The single driven wheel of an indoor tow tractor needs a tread that turns motor torque into pull on dry concrete.

- The axle runs 150 mm above the floor.
- The hub is cast iron, with a plain rim 250 mm in diameter and 80 mm wide, including a 1 mm chamfer at each edge.
- A gear casing passes over the wheel, 156 mm from the axle.
- Wheel load is about 7.4 kN. The wheel also turns on the spot under that load.
- Torque: 632 Nm driving, 860 Nm when the brake holds.
- Speed is up to 2 m/s. No air pressure to look after.
- 150 a year.

Grip matters most here, so the tread is solid natural rubber, moulded straight onto the hub and bonded to it. A pressed-on band would need a steel ring and a press fit for the same 150 wheels.

Axle height sets the outside diameter at 300 mm, which leaves 25 mm of rubber on the rim and 6 mm under the casing. The brake's 860 Nm pull on the bond with 6.9 kN. Spread over the full rim that would be 0.11 MPa, but the floor grips the tread only at a short patch. If a tenth of the rim takes it all, the bond bears 1.1 MPa, still well below the several MPa that natural rubber bonded to iron stands.

The rubber is 78 mm wide at the rim, 1 mm short of it on each side, so the mould can shut on the iron of the chamfers. It narrows to 74 mm at the tread, and 5 mm shoulders keep the edges from tearing when the wheel turns on the spot. Wear under this load remains to be tested.

The part in CadQuery (millimetres):

```python
"""Drive tyre, drawn lying on its side: the axle is the z axis, and z = 0 is the middle of the rim's width."""

import cadquery as cq

TYRE_W = 80
DRIVE_TYRE_D, DRIVE_HUB_D = 300, 250

hub = DRIVE_HUB_D
outer = DRIVE_TYRE_D

result = (
    cq.Workplane("XZ")
    .polyline([
        (hub / 2, 1 - TYRE_W / 2),
        (outer / 2, 3 - TYRE_W / 2),
        (outer / 2, TYRE_W / 2 - 3),
        (hub / 2, TYRE_W / 2 - 1),
    ])
    .close()
    .revolve(360, (0, 0), (0, 1))
    .edges("%CIRCLE")
    .filter(lambda e: e.radius() > (hub + outer) / 4)
    .fillet(5)
)
```
